An oil seal sits round a reciprocating rod in a pump's case, but the ledge behind it is too narrow to support it. This part backs the seal.

- The seal's bore is 32 mm and ends at a ledge, the datum. Behind the ledge the bore is 30 mm.
- The seal is 32 mm outside and 7 mm wide. It is pressed in toward the ledge, with its open side and outer wall facing it. Its lip starts 1 mm inside the open side.
- The rod carries a hexagonal collar, 20.2 mm across its corners, which comes 0.5 mm past the ledge toward the seal at the end of each stroke.
- Splashed oil reaches both faces. The load is the push that seats the seal.
- Three per pump, 12,000 a year.

A flat ring is enough, stamped from DC01 sheet and zinc plated; oil keeps it from rusting further.

The outside is 31.7 mm. It drops into the 32 mm bore without force and still overlaps the 1 mm ledge by at least 0.7 mm all round.

The hole is set by the moving collar, which enters it at the end of the stroke. At 22 mm it clears the collar's corners by 0.9 mm all round, and it leaves a web nearly 5 mm wide for the seal's wall to rest on.

The sheet is 0.61 mm thick. That exceeds the collar's 0.5 mm of overtravel by only 0.11 mm, which the tolerances of the sheet, case and rod can use up, so the collar may just enter the seal's open side. As drawn it stops 1.1 mm short of the lip, which is more than those tolerances can use up.

CAD program (CadQuery, mm):

```python
"""Seal washer."""

import cadquery as cq

SEAL_BORE = 32
SEAL_WASHER = (22, SEAL_BORE - 0.3, 0.61)


def make_flat(inner, outer, thick):
    return cq.Workplane("XY").circle(outer / 2).circle(inner / 2).extrude(thick)


result = make_flat(*SEAL_WASHER)
```
